This beam carries two suction cups and the crane lug of a glass lifter, and forms part of its vacuum reservoir at -72 kPa. 300 a year.

Datum: beam centre; x along it, y towards the lug, z away from the glass.
- Cup pivot sleeves, 27.8 mm in diameter, lie along y at x = ±282.5. The cup brackets straddle the beam and need 50 mm over its two y faces.
- The bracket floors lie 28 mm below the axis and must rock by 3 degrees.
- Two cross members meet the -y face at x = ±178; two 25 mm tubular handles stand on top at x = ±212. Air must pass into all four.
- The lug has a tongue 80 x 10 mm, centred at x = 0, running through the full 50 mm.
- Closing plates 3 mm thick bring the length to 630 mm.
- Loads: the lug pulls 3.24 kN along y, giving 373 N m at the centre; or 2.76 kN along z, 64 mm outside the face.

The beam must be stiff both ways, resist twist and hold vacuum, so a closed square tube suits it: 50 x 50 x 3 mm S355, sawn to 624 mm to leave room for the closing plates.

The lug slots run through both walls, so a sideways pull becomes a couple between them instead of bending one. They measure 82.4 x 10.6 mm, which leaves the tongue room to enter. At that section, 373 N m over about 6.5 cm³ gives 57 MPa. The wall close to the lug sees more and needs a strain test.

The sleeve holes are 28 mm, 0.2 mm over the sleeves, and pass through both walls. The air holes pierce only the wall they serve: 12 mm into each cross member and 6 mm into each handle. The outside then stays closed once the joints are sealed.

With a half-height of 25 mm, the tube leaves 3 mm above the level bracket floors, which lets them rock.

The model, in build123d:

```python
"""Eye beam."""

from build123d import *

TUBE, TUBE_R = 50, 5
TUBE_WALL = 3  # at the rated load it sees 100 MPa beside an eye, and 145 as a pane is raised from flat
BEAM_LENGTH = 630
PITCH_X = 565
CROSS_X = 178
AIR_HOLE, VENT_HOLE = 12, 6  # into the cross members and the handles
CAP_T = 3  # butt-welded on and dressed flush
TUBE_LENGTH = BEAM_LENGTH - 2 * CAP_T
SLEEVE_HOLE = 28
EYE_T = 10
TONGUE_W = 80  # each eye passes through its tube and is seal-welded to both walls
TONGUE_SLOT, TONGUE_SLOT_R = (TONGUE_W + 2.4, EYE_T + 0.6), 2
HANDLE_X = 212


def tube_section(plane):
    with BuildSketch(plane) as section:
        RectangleRounded(TUBE, TUBE, TUBE_R)
        RectangleRounded(TUBE - 2 * TUBE_WALL, TUBE - 2 * TUBE_WALL, TUBE_R - TUBE_WALL, mode=Mode.SUBTRACT)
    return section.sketch


def make_beam():
    """Its -y wall faces the cross members."""
    with BuildPart() as beam:
        extrude(tube_section(Plane.YZ), TUBE_LENGTH / 2, both=True)
        with Locations(Plane.XZ.offset(TUBE / 2)):
            with GridLocations(PITCH_X, 0, 2, 1):
                Hole(SLEEVE_HOLE / 2)
            with GridLocations(2 * CROSS_X, 0, 2, 1):
                Hole(AIR_HOLE / 2, 2 * TUBE_WALL)
        with Locations(Plane.XY.offset(TUBE / 2)), GridLocations(2 * HANDLE_X, 0, 2, 1):
            Hole(VENT_HOLE / 2, 2 * TUBE_WALL)
    return beam.part


def tongue_slot(plane):
    with BuildSketch(plane) as slot:
        RectangleRounded(*TONGUE_SLOT, TONGUE_SLOT_R)
    return slot.sketch


with BuildPart() as beam:
    add(make_beam())
    extrude(tongue_slot(Plane.XZ), TUBE, both=True, mode=Mode.SUBTRACT)

result = beam.part
```
